When a 71 kg cargo drone lands, its splayed legs try to spread. A cross member ties each left leg to the right leg opposite.

- The leg axes are 439.3 mm apart at this height.
- Each leg carries a clamp with a 16 mm bore that points at the other leg. The bore starts 52 mm from the leg's axis and ends 21 mm from it. The clamp is slit and pinched by screws.
- Load: with all the weight on one pair of legs, about 120 N of tension.
- The member must go in while the clamps are loose, and must not hold the legs apart.
- Wet grass and gravel; 300 a year.

The pull of 120 N is slight, so the clamps decide more than strength does. They ask for a round member of 16 mm.

I take 6061 tube with a 1.5 mm wall. Its section is 68 mm², so the tension makes less than 2 MPa. It weighs about 73 g, where a solid bar would weigh about 215 g. The wall is there for the pinch of the clamps and for knocks from stones.

Between the bottoms of the two bores there are 397.3 mm. I saw the tube to 396 mm, which leaves about 0.7 mm at each end. The legs can then take their own place before the screws are tightened, and each clamp still grips 30 mm. Plain square cuts are enough, with no holes. Black anodising protects it in the wet.

CAD program (CadQuery, mm):

```python
"""Brace."""

import math
import cadquery as cq

ARM_Z = 480
BLOCK_H = 62
LEG_SPLAY = 10
LEG_TOP = (180, 310)
LEG_Z = ARM_Z - BLOCK_H / 2
SPLAY = math.tan(math.radians(LEG_SPLAY))
BRACE_D, BRACE_WALL, BRACE_Z, BRACE_END = 16, 1.5, 224, 21


def leg_point(sx, sy, z):
    """The axis of a leg at that height."""
    return cq.Vector(sx * (LEG_TOP[0] + SPLAY * (LEG_Z - z)), sy * (LEG_TOP[1] + SPLAY * (LEG_Z - z)), z)


BRACE_L = round(2 * (leg_point(1, 1, BRACE_Z).x - BRACE_END) - 1)

brace = (
    cq.Workplane("XY")
    .circle(BRACE_D / 2)
    .circle(BRACE_D / 2 - BRACE_WALL)
    .extrude(BRACE_L / 2, both=True)
)

result = brace
```
